In a multi-stage air ejector, this part catches the drive jet with the air that it drags along, and passes both on as the next jet.

Datum: its upstream end, z along the flow, mm.
1. It lies in a 10 mm reamed bore. A suction room surrounds it up to z 10, a wall follows from z 10 to 18, and the next suction room begins at z 18. Air must not leak along the wall.
2. Upstream part: a 7.95 spigot, 3 long, then a 4 mm nose that ends at z 6. Its throat is 1.3 and its jet opening 1.8.
3. Downstream part: starts at z 18 with an 8 mm socket, 9 deep. Its side windows are 4.5 wide, centred 6 from its start; its throat is 4.
4. Vacuum in the first room: down to -75 kPa.
5. The parts of a row come out together as one cartridge: anaerobic retainer bonds each spigot into its socket.

Make 300 a year; each lifter has three.

Two neighbours fix the ends; the flow path between them is mine. I turn it from C360 brass and cross-drill it in a jig.

An 8 mm mouth, 8 deep, takes the upstream spigot. Two 4 mm cross-drillings at z 5.5 make four windows. They begin at 3.5, just past the spigot, and end at 7.5, inside the suction room. Together they open 50 mm2, well above the throat's 5.3.

The throat is 2.6, four times the drive throat's area, to take jet and suction air together. The mouth's drill point leads into it. Over the last 5 mm it widens to 3.4.

The 9.95 barrel fills the 8 mm wall with a 0.025 gap, which grease seals, so it needs no ring and slides out with its row. A 7.95 spigot, 3 long, centres the next stage, and a 5 mm nose carries the jet 5 into it, among its windows.

The part in CadQuery (millimetres):

```python
"""First diffuser."""

import math
import cadquery as cq

DRILL_POINT = 118
d, length = 9.95, 18
mouth, mouth_depth = 8, 8
window, window_at = 4, 5.5
throat, exit_d, cone = 2.6, 3.4, 5
spigot_d, nose_d, nose_l = 7.95, 5, 5
NOZZLE_CHAMFER = 0.3
MOUTH_CHAMFER = 0.3
CARTRIDGE_SPIGOT_L = 3
POINT_SLOPE = 1 / math.tan(math.radians(DRILL_POINT / 2))

r, c = d / 2, NOZZLE_CHAMFER
spigot, step, nose, tip = spigot_d / 2, length + CARTRIDGE_SPIGOT_L, nose_d / 2, length + nose_l

# The outer profile (radius, z) from the upstream end on.
outside = [
    (r - c, 0), (r, c), (r, length - c), (r - c, length),
    (spigot, length), (spigot, step - c), (spigot - c, step),
    (nose, step), (nose, tip - c), (nose - c, tip),
]
# The bore (radius, z) from the exit cone back to the mouth.
bore = [
    (exit_d / 2, tip),
    (throat / 2, tip - cone),
    (throat / 2, mouth_depth + (mouth - throat) / 2 * POINT_SLOPE),
    (mouth / 2, mouth_depth),
    (mouth / 2, MOUTH_CHAMFER),
    (mouth / 2 + MOUTH_CHAMFER, 0),
]

stage = cq.Workplane("XZ").polyline(outside + bore).close().revolve(360, (0, 0, 0), (0, 1, 0))
for plane in ("YZ", "XZ"):
    stage = stage.cut(
        cq.Workplane(plane, origin=(0, 0, window_at)).circle(window / 2).extrude(d, both=True)
    )

result = stage
```
